Each end of a cast 10 kV coil comes out at the rear on a threaded terminal, which is cast into the resin. Design that terminal.

Measured from the coil's axis, the winding ends at 239 mm, the coil's rear face is at 264 mm and the contact face must be at 310 mm. Between the last two the resin forms a tapered boss, 44 mm across at its tip, which ends 1 mm short of the contact face. A lead, 6 x 3 mm, is brazed to the terminal's back, which must stay at least 12 mm clear of the winding.

On the contact face go an 8 mm copper plate with a 17 mm hole, a 4 mm tube end, a 1.75 mm spring washer and an M16 nut 14.8 mm high. On some terminals a long threaded post replaces the tube and nut. The terminal must not turn or pull out when these are tightened.

The coil's current is 33.3 A, and 33.3 / 0.062 = 537 A in a short circuit. Two per coil, three coils, 300 transformers: 1,800 a year.

Tightening, not current, sets the size. Even the ring of contact round a 17 mm hole in the plate has 389 mm², so 33.3 A gives under 0.1 A/mm². Brass conducts well enough for that, has a firmer thread than copper and turns quickly from bar. Nickel plating protects the contact face.

The M16 thread is 34 mm long. Plate, tube end, washer and nut take 28.6 mm, so about 5 mm shows beyond the nut.

The body is 28 mm in diameter. Its shoulder stands 1 mm proud of the resin, so the nut squeezes the copper against brass and its pull never reaches the casting. In the boss's tip 8 mm of resin still surrounds it.

At 57 mm long the body reaches back to 253 mm from the axis. That anchors it in the coil's wall as well as in the boss, and leaves 14 mm to the winding. A groove half-way along, 6 mm wide and 2 mm deep, holds it against pulling out, and knurling against turning. The program leaves the knurl out, so the drawing must call for it: straight, of 1.2 mm pitch, on the rear 50 mm of the body.

CAD program (FreeCAD, mm):

```python
"""Line terminal. z = 0 is the contact face, 310 mm from the coil's axis, and +z points away from the coil."""

import FreeCAD as App
import Part
from FreeCAD import Vector

STUD_M = 16
STUD_CHAMFER = 1.5
STUD_GROOVE = (2, 6)
TERMINAL_D = 28
TERMINAL_FACE = 310
TERMINAL_THREAD = 34
TAP_BACK = 253


def anchor(d, length, groove):
    """The body of what is cast in, under z = 0, grooved against pulling out. Its knurl against turning is not drawn."""
    depth, width = groove
    body = Part.makeCylinder(d / 2, length, Vector(0, 0, -length))
    base = Vector(0, 0, -length / 2 - width / 2)
    ring = Part.makeCylinder(d / 2 + depth, width, base)
    ring = ring.cut(Part.makeCylinder(d / 2 - depth, width, base))
    return body.cut(ring)


def cast_in_stud(d, length, thread):
    body = anchor(d, length, STUD_GROOVE)
    stud = Part.makeCylinder(STUD_M / 2, thread)
    top = [e for e in stud.Edges if e.CenterOfMass.z > thread - 0.01]
    stud = stud.makeChamfer(STUD_CHAMFER, top)
    return stud.fuse(body).removeSplitter()


def make_line_terminal():
    return cast_in_stud(TERMINAL_D, TERMINAL_FACE - TAP_BACK, TERMINAL_THREAD)


result = make_line_terminal()
Part.show(result)
```
